This shaft carries and drives one wheel of an outdoor robot, from one side only. Datum: the outer face of the body's side wall, inward positive, in mm along the axle.

- Wheel hub: -83 to -19, bore 20 H7 with a 6 mm keyway. A cap with an M8 screw closes the outer end; its pilot reaches in to -80.5.
- Shaft seal for a 25 mm diameter: -12 to -5, with a V-ring outside it to -18.
- Bearings 6204 (20 x 47 x 14): -1 to 13 and 79 to 93. The outer one is fitted from the inner end.
- Belt pulley, bore 20, 6 mm keyway: 27 to 65, with a loose 14 mm sleeve on each side.
- Locknut M20 x 1, 9.6 high, from 93.

Loads: 600 N upward at -51, together with 140 N sideways at 267 mm radius; torque 20 N m. Wet grit outside. We need 100 a year.

The bending peaks at the outer bearing. There an undercut leaves 19.4 mm, and 600 x 0.052 + 140 x 0.267 = 69 N m gives 96 MPa. 42CrMo4 takes that easily, and it can be hardened where the seal's lip runs in grit.

The shaft is turned from both ends, 184 mm long. A 25 mm collar serves the seal and stops the hub at -19. A 26 mm shoulder, 1.5 mm wide, stops the outer bearing, and the locknut clamps bearings, sleeves and pulley against it.

The bearing seats are ground to 20.01 mm. Between them the shaft is relieved to 19.98, so the outer bearing is pressed over the first seat and then slides freely. The hub's seat is also 19.98, for removal by hand.

Two milled keyways are 32 mm long and 3.5 deep. At 20 N m a key's side sees 2,000 N on 26 x 2.5 mm, or 31 MPa. The outer end is tapped M8, and nickel plating keeps off rust.

The part in CadQuery (millimetres):

```python
"""Wheel shaft."""

import math
import cadquery as cq

TRACK = 622
BODY_W = 520
PITCH = {2: 0.4, 3: 0.5, 4: 0.7, 5: 0.8, 6: 1, 8: 1.25}
CHAMFER = 0.5
DRILL_POINT = 118
HUB_L = 64
WHEEL_U = (BODY_W - TRACK) / 2
SHAFT_D, COLLAR_D, UNDERCUT_D, UNDERCUT_W = 20, 25, 19.4, 2
SHOULDER_D, SHOULDER_L, SHOULDER_EDGE, COLLAR_UNDERCUT_D = 26, 1.5, 0.2, 24.4  # the abutment of a 6204, DIN 5418
BEARING_SEAT, HUB_SEAT = SHAFT_D + 0.01, SHAFT_D - 0.02  # k6 in the bearings; g6 in the hub, and between the bearings
BEARING_W = 14
BEARING_SPAN = 80
BEARING_U = -1
INNER_BEARING_U = BEARING_U + BEARING_SPAN
COLLAR_U, SHOULDER_U = WHEEL_U + HUB_L / 2, BEARING_U - SHOULDER_L
RELIEF_U = (BEARING_U + BEARING_W + 1, INNER_BEARING_U - 1)  # the outer bearing slides freely along this length
SHAFT_FROM, SHAFT_TO = COLLAR_U - HUB_L + 4, INNER_BEARING_U + BEARING_W + 12
NUT_RELIEF_D = 18.4
NUT_THREAD_U = INNER_BEARING_U + BEARING_W - 1
END_THREAD, END_DRILL = 18, 24  # M8 in the shaft's end
KEY_W = 6
KEY_L = 32
KEY_SHAFT = 3.5
SLEEVE_L = 14
PULLEY_U, PULLEY_HUB_L = BEARING_U + BEARING_W + SLEEVE_L, BEARING_SPAN - BEARING_W - 2 * SLEEVE_L
KEY_U = (WHEEL_U, PULLEY_U + PULLEY_HUB_L / 2)
SEAL_LEAD = 1.5
CONE = 1 / math.tan(math.radians(DRILL_POINT / 2))  # length of a drill's point, a mm of radius


def half_section(points):
    """Radii and heights, to be revolved about z."""
    return cq.Workplane("XZ").polyline(points).close()


def tapped(d, thread, drill):
    """A tapped blind hole from z = 0 along +z."""
    core = round(d - PITCH[d], 1) / 2
    return half_section(
        [(0, 0), (d / 2, 0), (d / 2, thread), (core, thread), (core, drill), (0, drill + core * CONE)]
    ).revolve(360, (0, 0, 0), (0, 1, 0))


def shaft_ends(stock=0):
    """The shaft's outline from each end to the bearing's shoulder, with stock on the seats that are ground."""
    hub, seat, collar = HUB_SEAT / 2 + stock, BEARING_SEAT / 2 + stock, COLLAR_D / 2 + stock
    return ([(hub - 1 - stock, SHAFT_FROM), (hub, SHAFT_FROM + 1 + stock), (hub, COLLAR_U), (collar - CHAMFER - stock, COLLAR_U), (collar, COLLAR_U + SEAL_LEAD * (1 + stock / CHAMFER)), (collar, SHOULDER_U)],
            [(SHAFT_D / 2 - 1, SHAFT_TO), (SHAFT_D / 2, SHAFT_TO - 1), (SHAFT_D / 2, NUT_THREAD_U), (seat, NUT_THREAD_U - UNDERCUT_W), (seat, BEARING_U),
             (SHOULDER_D / 2 - SHOULDER_EDGE, BEARING_U), (SHOULDER_D / 2, BEARING_U - SHOULDER_EDGE), (SHOULDER_D / 2, SHOULDER_U)])


UNDERCUTS = [(UNDERCUT_D, COLLAR_U - UNDERCUT_W), (COLLAR_UNDERCUT_D, SHOULDER_U - UNDERCUT_W), (UNDERCUT_D, BEARING_U), (NUT_RELIEF_D, NUT_THREAD_U - UNDERCUT_W)]  # diameter, and where each begins

hub_end, drive_end = shaft_ends()
shaft = half_section(
    [(0, SHAFT_FROM), *hub_end, *drive_end[::-1], (0, SHAFT_TO)]
).revolve(360, (0, 0, 0), (0, 1, 0))

for d, start, end in [(HUB_SEAT, *RELIEF_U), *[(d, u, u + UNDERCUT_W) for d, u in UNDERCUTS]]:
    ring = half_section(
        [(d / 2, start), (COLLAR_D, start), (COLLAR_D, end), (d / 2, end)]
    ).revolve(360, (0, 0, 0), (0, 1, 0))
    shaft = shaft.cut(ring)

shaft = shaft.cut(tapped(8, END_THREAD, END_DRILL).translate((0, 0, SHAFT_FROM)))

keyways = (
    cq.Workplane("YZ", origin=(SHAFT_D / 2 - KEY_SHAFT, 0, 0))
    .pushPoints([(0, u) for u in KEY_U])
    .slot2D(KEY_L, KEY_W, 90)
    .extrude(KEY_W)
)
result = shaft.cut(keyways)
```
